The bench of a one-person sauna has a contoured seat made of cross slats. This is the plain one; nine go into each bench, so 9,000 a year.

Work from the bench's centre line, x = 0. Five wooden bearers, 30 mm thick, stand at x = -464, -232, 0, 232 and 464. Their upper edges are cut as a row of flats, one for each slat, 51.5 mm apart measured level. Where two flats form a hollow, they fold toward each other by up to 4.4°; over a crest they fall away by up to 6.7°. The cabin's side walls are at x = ±484, and the bench has to be lifted out between them.

The sitter and a hard landing make 1560 N; assume that three slats take it all, between two bearers. Bare, wet skin sits on the slats at up to 65 °C. Sweat should drain, but skin must not be pinched between slats.

Bending between bearers sets the thickness. One slat takes 520 N over 202 mm clear, or 26 N·m. A 50 x 12 mm section has a modulus of 1200 mm³, so it sees 22 MPa, about a third of clear spruce's strength. Spruce also stays bearable to bare skin when hot.

The width comes from the contour. On flats 51.5 mm apart, a 50 mm slat leaves about 1.7 mm at its foot. In the sharpest hollow the 12 mm thickness closes that by 0.9 mm at the top. Sweat still drains. Over the crest, where the slats fan apart, the slit opens to about 3 mm; whether it pinches skin has to be tried.

At 960 mm long, the slat covers the outer bearers with 1 mm over and leaves 4 mm to each wall. It is planed stock, cut square, with 1 mm rounded edges. It is glued to the bearers, so no screw head heats up under the sitter.

The part in OpenSCAD (millimetres):

```openscad
// Seat slat.

$fn = 96;

SLAT_T = 12;
BENCH_L = 960;
SEAT_W = 50;

length = BENCH_L;
width = SEAT_W;
thick = SLAT_T;
round_edge = 1;

// Cross-section with all four corners rounded
module slat_profile() {
    offset(r = round_edge)
        offset(delta = -round_edge)
            translate([-width / 2, 0])
                square([width, thick]);
}

rotate([90, 0, 90])
    linear_extrude(height = length, center = true)
        slat_profile();
```
